Customers bolt their grippers to this part of a small robot, and change them often. The tool side is ISO 9409-1-31.5-4-M5: 40 mm h8 pilot, 20 mm H7 bore, four M5 on 31.5 mm and a 5 mm H7 pin hole on the same circle.

On the other side is the reducer's output, a brim 70 mm across and 2 mm thick with an O-ring in its face. Behind the brim are eight M3 threads on 64 mm for this joint. The tool face must lie 18 mm ahead of the brim's face. The flange also has to close the reducer, whose grease would otherwise reach the tool. It carries 3 kg, 50 N of thrust and 12 N m at peak, and its angle must be readable for setting the zero, against a 2 mm notch in the edge of the fixed plate behind the reducer. Seen from the tool, that notch stands a quarter turn clockwise from the pin hole at zero. Yearly need: 400.

Frequent tool changes wear threads, so I choose steel, C45, turned and then nickel plated against rust. The load is light: 12 N m on the 64 mm circle is 375 N, or 47 N for each of the eight M3 screws.

A 73 mm disc, 6 mm thick, covers the brim and takes the screw heads. A skirt 1.5 mm deep fits round the brim's 70 mm edge and centres the flange. The disc's flat back presses on the O-ring.

From the disc the pilot rises 12 mm to the tool face. Plated, it measures 39.98 mm, the middle of h8. The nickel is 0.01 mm thick and adds 0.02 mm, so I turn the pilot to 39.96 mm, and cut the bore, the pin hole and the skirt's inside 0.02 mm wider than drawn. The 20 mm bore stops after 6 mm, so solid metal closes the reducer. The M5 threads are 10 mm deep and end blind in the 18 mm of steel. A 2 mm wide notch in the rim is the zero mark.

The part in build123d (millimetres):

```python
"""Tool flange. z runs toward the tool: the brim's face is at z = 18, the tool face at z = 36."""

from math import acos, cos, radians, sin, tan
from typing import NamedTuple
from build123d import *

Z = Vector(0, 0, 1)
PITCH = {3: 0.5, 4: 0.7, 5: 0.8, 6: 1, 8: 1.25, 10: 1.5}
CLEARANCE = {3: 3.4, 4: 4.5, 5: 5.5, 6: 6.6}
PLAY = 0.04  # added to the skirt's bore, round the brim
LEAD_IN = 0.5
MARK_WIDTH = 2


class Holes(NamedTuple):
    """Equal holes from their mouths; way points out of the piece. kind: drill, tap, ream or flat."""

    points: list
    way: Vector
    d: float
    depth: float
    kind: str = "drill"
    through: bool = True

    @property
    def drilled(self):
        """Depth of the full drilled diameter."""
        return self.depth + (0 if self.through else {"tap": 1.6 * PITCH.get(self.d, 0), "ream": 0.6}.get(self.kind, 0))

    @property
    def drill(self):
        return round(self.d - {"tap": PITCH.get(self.d, 0), "ream": 0.2}.get(self.kind, 0), 2)


class Bolts(NamedTuple):
    """Equal screws. The points lie on the joint face, way points to the heads, grip is what they clamp."""

    points: list
    way: Vector
    m: int
    length: int
    grip: float
    standard: str = "ISO4762"

    def tapped(self, through=0):
        return Holes(self.points, self.way, self.m, through or self.length - self.grip + 1.6 * PITCH[self.m], "tap", bool(through))

    def clear(self, extra=0):
        return Holes([p + self.way * (self.grip + extra) for p in self.points], self.way, CLEARANCE[self.m], self.grip + extra)

    def sunk(self, d, depth):
        """Counterbores or spot faces for the heads."""
        return Holes([p + self.way * (self.grip + depth) for p in self.points], self.way, d, depth, "flat", False)

    def on(self, plane):
        return self._replace(points=[plane.from_local_coords(p) for p in self.points], way=plane.from_local_coords(self.way) - plane.origin)


class Mark(NamedTuple):
    """A milled match mark or keyseat between two points on its floor; way points out of the piece."""

    ends: list
    way: Vector
    depth: float
    width: float = MARK_WIDTH


def at_z(z, points):
    return [Vector(x, y, z) for x, y in points]


def polar(r, angle):
    return r * cos(radians(angle)), r * sin(radians(angle))


def circle(pcd, count, phase=0):
    return [polar(pcd / 2, phase + 360 * k / count) for k in range(count)]


WRIST = 80


class Reducer(NamedTuple):
    """A flat strain wave unit. z runs from the circular spline's face to the flexspline's brim."""

    size: int
    outer: float
    inner: float
    teeth: float
    length: float
    outer_pcd: float
    inner_pcd: float
    count: int
    m: int
    phase: float  # of the inner bolt circle
    outer_phase: float
    cam_width: float
    grams: int

    def inner_bolts(self, length, grip):
        return Bolts(at_z(0, circle(self.inner_pcd, self.count, self.phase)), -Z, self.m, length, grip)

    def outer_bolts(self, length):
        return Bolts(
            at_z(self.length, circle(self.outer_pcd, self.count, self.outer_phase)), -Z, self.m, length, self.length - RING_SETBACK
        )


RING_SETBACK = 4
BRIM = 2
SIZE_14 = Reducer(14, 70, 49, 35.5, 18, 64, 43, 8, 3, 22.5, 22.5, 6, 340)
J6_FACE = 44
J6_MARK_RUN = [(0, -40), (0, -36.2)]
TOOL_FACE, TOOL_DISC, TOOL_THICK, TOOL_PILOT, TOOL_BORE, TOOL_PCD = WRIST - J6_FACE, 73, 6, 40, 20, 31.5
PILOT_PLAY = 0.02  # off the pilot: the middle of the standard's h8
TOOL_BOLTS = Bolts(at_z(SIZE_14.length - BRIM, circle(SIZE_14.outer_pcd, 8)), Z, 3, 16, TOOL_THICK + BRIM)
TOOL_THREADS = Holes(at_z(TOOL_FACE, circle(TOOL_PCD, 4, 45)), Z, 5, 10, "tap", False)
TOOL_DOWEL = Holes(at_z(TOOL_FACE, [(TOOL_PCD / 2, 0)]), Z, 5, 5, "ream", False)
TOOL_MARK = Mark(at_z(SIZE_14.length + TOOL_THICK - 4, J6_MARK_RUN), Z, 4)


def grown(points, by, r=0):
    """A polygon moved outward, as (u, v, corner radius); the radii that its points give grow with it."""
    corners = [Vector(*p[:2]) for p in points]
    hand = 1 if sum(a.cross(b).Z for a, b in zip(corners, corners[1:] + corners[:1])) > 0 else -1
    out = []
    for before, p, after, given in zip(corners[-1:] + corners, corners, corners[1:] + corners[:1], points):
        a, b = (p - before).normalized(), (after - p).normalized()
        at = p + (a + b).cross(Z) * (hand * by / (1 + a.dot(b)))
        convex = 1 if a.cross(b).Z * hand > 0 else -1
        out.append((at.X, at.Y, max(given[2] + by * convex, 0) if len(given) > 2 else r))
    return out


def outline(points, r=0, by=0):
    """A closed run of lines with rounded corners, in XY."""
    points = grown(points, by, r)
    corners, ends = [Vector(*p[:2]) for p in points], []
    for before, p, after, (_, _, radius) in zip(corners[-1:] + corners, corners, corners[1:] + corners[:1], points):
        a, b = (before - p).normalized(), (after - p).normalized()
        half = acos(a.dot(b)) / 2
        if radius < 0.05 or half > radians(87.5):
            ends.append((p,))
        else:
            ends.append(
                (p + a * (radius / tan(half)), p + (a + b).normalized() * (radius / sin(half) - radius), p + b * (radius / tan(half)))
            )
    edges = []
    for here, there in zip(ends, ends[1:] + ends[:1]):
        if len(here) > 1:
            edges.append(Edge.make_three_point_arc(*here))
        edges.append(Edge.make_line(here[-1], there[0]))
    return Wire(edges)


def sketch(points, r=0, plane=Plane.XY, by=0):
    return plane * Face(outline(points, r, by))


def chamfered(profile):
    """(r, z) points; a third number is a chamfer at that corner."""
    out = []
    for before, p, after in zip(profile[-1:] + profile, profile, profile[1:] + profile[:1]):
        at = Vector(*p[:2])
        cut = [at + (Vector(*q[:2]) - at).normalized() * p[2] for q in (before, after)] if len(p) > 2 and p[2] else [at]
        out += [(round(c.X, 4), round(c.Y, 4)) for c in cut]
    return out


def section(profile):
    """Half section of a turned piece, to revolve about Z."""
    return sketch(chamfered(profile), plane=Plane.XZ)


def turned(profile, plane=Plane.XY):
    return plane * Solid.revolve(section(profile), 360, Axis.Z)


def hole_tools(holes):
    """Blind holes end in a 140 degree point."""
    r, core, depth = holes.d / 2, holes.drill / 2, holes.drilled
    end = [(r, -holes.depth)]
    if not holes.through and holes.kind != "flat":
        end += [(core, -holes.depth), (core, -depth)] * (core < r) + [(0, -depth - core * tan(radians(20)))]
    else:
        end.append((0, -depth))
    tool = turned([(0, 0), (r, 0), *end])
    return [tool.moved(Plane(p, z_dir=holes.way).location) for p in holes.points]


def drill(*groups):
    for holes in groups:
        add(hole_tools(holes), mode=Mode.SUBTRACT)


def notch(mark):
    start, end = mark.ends
    with BuildSketch(Plane((start + end) / 2, end - start, mark.way)) as slot:
        SlotCenterToCenter((end - start).length, mark.width)
    return Solid.extrude(slot.sketch.face(), mark.way * mark.depth)


def cut(*solids):
    add(list(solids), mode=Mode.SUBTRACT)


def tool_flange_profile():
    back, c, pilot, ring = SIZE_14.length, LEAD_IN, (TOOL_PILOT - PILOT_PLAY) / 2, (SIZE_14.outer + PLAY) / 2
    return [
        (TOOL_DISC / 2, back - 1.5), (TOOL_DISC / 2, back + TOOL_THICK, c), (pilot, back + TOOL_THICK), (pilot, TOOL_FACE, c),
        (TOOL_BORE / 2, TOOL_FACE, c), (TOOL_BORE / 2, TOOL_FACE - 6), (0, TOOL_FACE - 6), (0, back), (ring, back), (ring, back - 1.5, 0.3)
    ]


with BuildPart() as flange:
    revolve(section(tool_flange_profile()), Axis.Z)
    drill(TOOL_BOLTS.clear(), TOOL_THREADS, TOOL_DOWEL)
    cut(notch(TOOL_MARK))

result = flange.part
```
